This is the centre piece of a universal joint that swings slowly under up to 610 N, which comes along its upright axis or leans up to 53° from it, square to the cross pin. All sizes are centred on the joint. One fork's ears stand 28 mm apart and hold a 12 mm cross pin, which must stay fast in the block. The other fork's tines are 19 mm apart, above and below, 17 mm wide with rounded ends, and hold a 5.95 mm upright pin on which the block turns. That pin also passes through the cross pin. Both forks are hard-anodised aluminium, and there is no room for separate bushes or washers. The joint gets splashed. Sixty blocks a year.

The block has to be bush and thrust washer at once, so I make it of acetal, which slides on anodised aluminium and on steel and does not mind water. It is milled from bar, and both bores are reamed.

It measures 27.7 by 18.7 mm between the two forks, which leaves 0.15 mm of play at each face. It is 16 mm thick, with 2 mm of wall beside the cross pin. Its upper and lower faces pass the load to the tines: 610 N on about 220 mm² is 2.8 MPa. When the load leans by 53°, 487 N of it pushes the block across the upright pin: on about 47 mm² of bore, above and below the cross pin, that is 10.4 MPa, the highest pressure on the block, and within the 14 MPa or so that plain acetal bushes bear.

The cross pin's bore is 11.94 mm, so the pin presses in and turns with the block. The upright bore is 6 mm, a running fit. The corners are rounded to 2 mm.

The model, in build123d:

```python
"""Cross block."""

from functools import cache
from build123d import *

YOKE_GAP = 28
HUB_GAP = 19
KING_D = 6
CROSS_T, CROSS_PLAY = 16, 0.3
BLOCK_HOLE = 11.94
UP = (Align.CENTER, Align.CENTER, Align.MIN)


def disc(d, z0, z1, at=((0, 0),), mode=Mode.ADD):
    """Upright cylinders from z0 to z1."""
    with Locations(*[(x, y, min(z0, z1)) for x, y in at]):
        Cylinder(d / 2, abs(z1 - z0), align=UP, mode=mode)


def bore(d, z0, z1, at=((0, 0),)):
    disc(d, z0, z1, at, Mode.SUBTRACT)


def layer(sketch, z0, z1, mode=Mode.ADD):
    extrude(Plane.XY.offset(z0) * sketch, amount=z1 - z0, dir=(0, 0, 1), mode=mode)


def cross_hole(d, z, length=60):
    with Locations(Pos(0, 0, z) * Rot(90, 0, 0)):
        Cylinder(d / 2, length, mode=Mode.SUBTRACT)


CROSS_W, CROSS_H = YOKE_GAP - CROSS_PLAY, HUB_GAP - CROSS_PLAY


@cache
def cross_outline():
    with BuildSketch() as outline:
        RectangleRounded(CROSS_T, CROSS_W, 2)
    return outline.sketch


with BuildPart() as block:
    layer(cross_outline(), -CROSS_H / 2, CROSS_H / 2)
    bore(KING_D, -CROSS_H, CROSS_H)
    cross_hole(BLOCK_HOLE, 0)

result = block.part
```
